The turning frame of a drive-and-steer wheel; keep it light. Datum: steering axis, z = 0 at the slewing ring's lower face, x along the axle.
- Ring above, 136 mm outside: eight M8 on 110 mm at ±47°, ±67.5°, ±112.5°, ±157.5°; 6 mm dowel at 225°, grease inlet at 135°. The toothed ring round it, 214 mm outside, stands still over the turning plate, from z = 4 up.
- Supports below at z = −17, 20 × 140 mm, x = ±62. At −62: M6 at y = ±42, ±56; 6 mm dowels at ±28. At +62: M8 from below at ±57.
- Wheel 125 × 60 mm, top at z = −10, removed toward +x.
- Gearbox at (−82.2, −107.1): flange z = −11, 35 mm pilot, four M4 on 50 mm. Its 64 mm pinion starts at z = 3, with set screws at z = 0.5, tightened from the side.
- M8 × 1 switches: 94 mm/250°, 81 mm/65°.
- Encoder at (−102, 89): 39 mm bore, four countersunk M4 on 54 mm.
- Six leads, up to 8 mm, rise to the axis.
- 4.9 kN upward; 2.9 kN sideways at z = −135.
- 400 yearly.

Most of this plate is interfaces at different heights, so I mill it from 20 mm 6061 plate, from both sides. It finishes 19 mm thick.

The supports stand almost under the ring, so the load passes nearly straight up and the middle can be thin. A pocket of 68 × 74 mm clears the tread by 3 mm above and 4 mm at each side. It continues toward +x as a channel 64 mm wide. At the underside the wheel is only 57.5 mm long, so it slides out.

The ring sits in a recess 2 mm deep, which centres it. The gearbox hangs from a 9 mm seat, lowered 4 mm at the top so that a key reaches the pinion's set screws. The encoder's lug is also 9 mm thick.

Three windows of 34 × 28 mm beside the tread and a channel 42 mm wide let the leads in. The windows' upper edges are bevelled 1 mm.

The model, in CadQuery:

```python
"""Base plate. Here z = 0 is its top, 2 mm above the slewing ring's lower face."""

from math import cos, dist, radians, sin
import cadquery as cq


class Gear:
    def __init__(self, module, teeth):
        self.module, self.teeth = module, teeth


class Thread:
    def __init__(self, d, pitch, core, clear, seat):  # tap drill, clearance hole, counterbore
        self.d, self.pitch, self.core, self.clear, self.seat = d, pitch, core, clear, seat


class Clip:
    def __init__(self, d, x, y, z, angle):  # its loop, where that hangs, and the way from there to its screw
        self.d, self.x, self.y, self.z, self.angle = d, x, y, z, angle


M4 = Thread(4, 0.7, 3.3, 4.5, 8)
M6 = Thread(6, 1, 5, 6.6, 11)
M8 = Thread(8, 1.25, 6.8, 9, 14)
M8_FINE = Thread(8, 1, 7, 9, 14)
LEAD_IN = 0.5
MOUTH = 0.3  # chamfer of tapped and reamed holes
O_CORD = 1.5
O_DEPTH = 1.15
DOWEL_D, DOWEL_L = 6, 12
RING_GEAR = Gear(2, 105)
PINION_GEAR = Gear(2, 30)
BALL_Z = 149.5
BALL_R = 69
RACE_GAP = 1
INNER_LOW = -14.5
INNER_D = 2 * (BALL_R - RACE_GAP)
INNER_SCREW_R = 55
INNER_SCREW_ANGLES = (47, 67.5, 112.5, 157.5)  # to each side of +x, clear of the wheel's way out
INNER_DOWEL_AT, NIPPLE_AT = (INNER_SCREW_R, 225), (INNER_SCREW_R, 135)
GREASE_RING_BORE = 6
NIPPLE_THREAD_DEPTH = 8
HOME_AT, LIMIT_AT = (94, 250), (81, 65)  # the inductive switches under the ring: radius, angle


def centres(a, b):
    return a.module * (a.teeth + b.teeth) / 2


def polar(radius, angle):
    return radius * cos(radians(angle)), radius * sin(radians(angle))


def circle_of(radius, count, start=0):
    return [polar(radius, start + 360 * k / count) for k in range(count)]


INNER_SCREW_XY = [polar(INNER_SCREW_R, side * angle) for side in (1, -1) for angle in INNER_SCREW_ANGLES]
PINION_ANGLE = 232.5
PINION_XY = polar(centres(RING_GEAR, PINION_GEAR), PINION_ANGLE)
GEARBOX_PILOT_D = 35
GEARBOX_SCREW_R = 25
BASE_Z, BASE_T, BASE_D = 137, 19, 228
BASE_RECESS = BASE_Z - BALL_Z - INNER_LOW  # pilot of the inner ring
LUG_XY = (-102, 89)
LUG_D = 67
LUG_BORE = 39
LUG_RELIEF_D = 74
LUG_BLEND_R = 10
LUG_HOLE_R, LUG_SUNK_D = 27, 10
NOTCH_X, NOTCH_W, NOTCH_R, CORNER_R, POCKET_R = -105, 42, 3.5, 5, 6.5
SEAT_X, SEAT_Y, SEAT_TOP, SEAT_UNDER, SEAT_RECESS_D = (-106, -50), (-130, -70), -4, -13, 94
SEAT_RELIEF_X, SEAT_RELIEF_Y = (-120, -47), (-145, -80)
CEILING, CHANNEL_END = -9, -70  # roof of the cable channel and of the tread's pocket
TREAD_POCKET, WAY_OUT_W = (68, 74), 64  # the pocket is open toward the far side, where the wheel comes off
WINDOW_L, WINDOW_W, WINDOW_R, WINDOW_EDGE, WINDOW_ANGLES = 34, 28, 41, 1, (90, 180, 270)  # cable ways beside the tread
CLIP_TAB = 7
CLIP_THREAD_DEPTH = 8
MOTOR_CLIP = Clip(12, -3, -68, -BASE_T, 180)
HOME_CLIP = Clip(3.5, 10, -66, -BASE_T, 0)
LIMIT_CLIP = Clip(3.5, 0, 66, -BASE_T, 180)
TRACTION_CLIP = Clip(15, -80, 0, CEILING, 90)


def clip_screw(clip):
    x, y = polar(clip.d / 2 + CLIP_TAB, clip.angle)
    return clip.x + x, clip.y + y


CLIP_SCREW_XY = [clip_screw(clip) for clip in (MOTOR_CLIP, HOME_CLIP, LIMIT_CLIP)]
TRACTION_CLIP_SCREW_XY = clip_screw(TRACTION_CLIP)
GEARBOX_SCREW_XY = [(PINION_XY[0] + x, PINION_XY[1] + y) for x, y in circle_of(GEARBOX_SCREW_R, 4, 45)]
LUG_HOLE_XY = [(LUG_XY[0] + x, LUG_XY[1] + y) for x, y in circle_of(LUG_HOLE_R, 4)]
SUPPORT_IN = 52
SUPPORT_T = 20
SUPPORT_MID = SUPPORT_IN + SUPPORT_T / 2
SUPPORT_SCREW_X, SUPPORT_DOWEL_X = (-56, -42, 42, 56), (-28, 28)
SUPPORT_DOWEL_HOLE = 6.03  # the base plate slides onto the two dowels
SUPPORT_SEAT_DEPTH = 7
FAR_BOLT_X = (-57, 57)
SUPPORT_SCREW_XY, SUPPORT_DOWEL_XY = ([(-SUPPORT_MID, y) for y in row] for row in (SUPPORT_SCREW_X, SUPPORT_DOWEL_X))
FAR_BOLT_XY = [(SUPPORT_MID, y) for y in FAR_BOLT_X]


def from_above(body, z, places):
    return body.copyWorkplane(cq.Workplane("XY", origin=(0, 0, z))).pushPoints(places)


def from_below(body, z, places):
    plane = cq.Plane(origin=(0, 0, z), xDir=(1, 0, 0), normal=(0, 0, -1))  # its y runs along -y
    return body.copyWorkplane(cq.Workplane(plane)).pushPoints([(x, -y) for x, y in places])


def eased(places, d, depth=None):
    """A reamed or tapped hole with a chamfered mouth."""
    return places.cskHole(d, d + 2 * MOUTH, 90, depth)


def tapped(body, z, places, thread, depth):
    """A blind thread from below, drilled three pitches deeper."""
    body = eased(from_below(body, z, places), thread.d, depth)
    return from_below(body, z, places).hole(thread.core, depth + 3 * thread.pitch)


def between(xs, ys, radius):
    """A rounded rectangle between two x and two y."""
    return (
        cq.Sketch()
        .push([(sum(xs) / 2, sum(ys) / 2)])
        .rect(xs[1] - xs[0], ys[1] - ys[0])
        .reset()
        .vertices()
        .fillet(radius)
        .reset()
    )


def on_circle(v, diameter, centre=(0, 0)):
    """Whether a corner of a sketch lies on a circle."""
    return abs(dist((v.X, v.Y), centre) - diameter / 2) < 1e-3


def base_outline():
    return (
        cq.Sketch()
        .circle(BASE_D / 2)
        .push([LUG_XY])
        .circle(LUG_D / 2)
        .reset()
        .clean()
        .vertices()
        .filter(lambda v: on_circle(v, LUG_D, LUG_XY) and v.X < LUG_XY[0] + LUG_D / 2 - 1e-3)
        .fillet(LUG_BLEND_R)
        .reset()
        .face(between(SEAT_X, SEAT_Y, CORNER_R))
        .clean()
        .vertices()
        .filter(lambda v: on_circle(v, BASE_D) and v.Y < SEAT_Y[1] + 1)
        .fillet(CORNER_R)
        .reset()
        .face(between((-BASE_D, NOTCH_X), (-NOTCH_W / 2, NOTCH_W / 2), NOTCH_R), mode="s")
        .clean()
        .vertices()
        .filter(lambda v: on_circle(v, BASE_D) and v.X < 0 and abs(v.Y) < NOTCH_W / 2 + 1)
        .fillet(CORNER_R / 2)
        .reset()
    )


def base_top():
    """The plate's top face: its outline less the recess that lets a key reach the pinion's set screws."""
    return (
        base_outline()
        .push([PINION_XY])
        .circle(SEAT_RECESS_D / 2, mode="s")
        .reset()
        .clean()
        .vertices()
        .filter(lambda v: on_circle(v, SEAT_RECESS_D, PINION_XY) and dist((v.X, v.Y), (0, 0)) > BASE_D / 2 - 1)
        .fillet(CORNER_R)
        .reset()
    )


def base_windows():
    return (
        cq.Sketch()
        .push([cq.Location((*polar(WINDOW_R, angle), 0), (0, 0, 1), angle) for angle in WINDOW_ANGLES])
        .rect(WINDOW_L, WINDOW_W)
        .reset()
        .vertices()
        .fillet(POCKET_R)
        .reset()
    )


def base_pockets():
    """What is cut from below up to the ceiling: the tread's room and its way out, the cable channel and the lug's relief."""
    return (
        cq.Sketch()
        .rect(*TREAD_POCKET)
        .vertices()
        .fillet(POCKET_R)
        .reset()
        .face(between((0, BASE_D / 2 + POCKET_R), (-WAY_OUT_W / 2, WAY_OUT_W / 2), POCKET_R))
        .face(between((-BASE_D / 2 - NOTCH_W / 2, CHANNEL_END), (-NOTCH_W / 2, NOTCH_W / 2), POCKET_R))
        .face(between((NOTCH_X, 0), (-WINDOW_W / 2, WINDOW_W / 2), POCKET_R))
        .push([LUG_XY])
        .circle(LUG_RELIEF_D / 2)
        .reset()
        .clean()
    )


def prism(sketch, z, height, taper=0):
    return cq.Workplane("XY", origin=(0, 0, z)).placeSketch(sketch).extrude(height, taper=taper)


# A flat-bottomed seat under z = 0 with a lead-in
recess = (
    cq.Workplane("XZ")
    .polyline([
        (0, 0),
        (INNER_D / 2 + LEAD_IN, 0),
        (INNER_D / 2, -LEAD_IN),
        (INNER_D / 2, -BASE_RECESS),
        (0, -BASE_RECESS),
    ])
    .close()
    .revolve(360, (0, 0, 0), (0, 1, 0))
)

base = (
    prism(base_outline(), SEAT_TOP, -(BASE_T + SEAT_TOP))
    .union(prism(base_top(), 0, SEAT_TOP))
    .cut(recess)
    .cut(prism(base_pockets(), CEILING, -BASE_T))
    .cut(prism(between(SEAT_RELIEF_X, SEAT_RELIEF_Y, POCKET_R), SEAT_UNDER, -BASE_T))
    .cut(prism(base_windows(), 0, -BASE_T))
    .cut(prism(base_windows(), -BASE_RECESS - WINDOW_EDGE, WINDOW_EDGE, taper=-45))
)
base = tapped(base, -BASE_T, CLIP_SCREW_XY, M4, CLIP_THREAD_DEPTH)
base = eased(from_below(base, TRACTION_CLIP.z, [TRACTION_CLIP_SCREW_XY]), M4.d)
base = eased(from_above(base, -BASE_RECESS, [(0, 0)]), M4.d)
# Gearbox seat
base = from_below(base, SEAT_UNDER, [PINION_XY]).cskHole(GEARBOX_PILOT_D, GEARBOX_PILOT_D + 2 * LEAD_IN, 90)
base = eased(from_below(base, SEAT_UNDER, GEARBOX_SCREW_XY), M4.d)
# Lug for an angle encoder
base = from_above(base, 0, [LUG_XY]).cskHole(LUG_BORE, LUG_BORE + 2 * LEAD_IN, 90)
base = from_above(base, 0, LUG_HOLE_XY).cskHole(M4.clear, LUG_SUNK_D, 90)
# Slewing ring
base = eased(from_above(base, -BASE_RECESS, INNER_SCREW_XY), M8.d)
base = eased(from_above(base, -BASE_RECESS, [polar(*INNER_DOWEL_AT)]), DOWEL_D, DOWEL_L / 2)
base = from_above(base, -BASE_RECESS, [polar(*NIPPLE_AT)]).cboreHole(M6.core, GREASE_RING_BORE + 2 * O_CORD, O_DEPTH)
base = eased(from_below(base, -BASE_T, [polar(*NIPPLE_AT)]), M6.d, NIPPLE_THREAD_DEPTH)
base = eased(from_above(base, 0, [polar(*HOME_AT), polar(*LIMIT_AT)]), M8_FINE.d)
# Wheel supports
base = from_above(base, 0, SUPPORT_SCREW_XY).cboreHole(M6.clear, M6.seat, SUPPORT_SEAT_DEPTH)
base = eased(from_below(base, -BASE_T, SUPPORT_DOWEL_XY), SUPPORT_DOWEL_HOLE, DOWEL_L / 2 + 1)
base = eased(from_below(base, -BASE_T, FAR_BOLT_XY), M8.d)

result = base
```
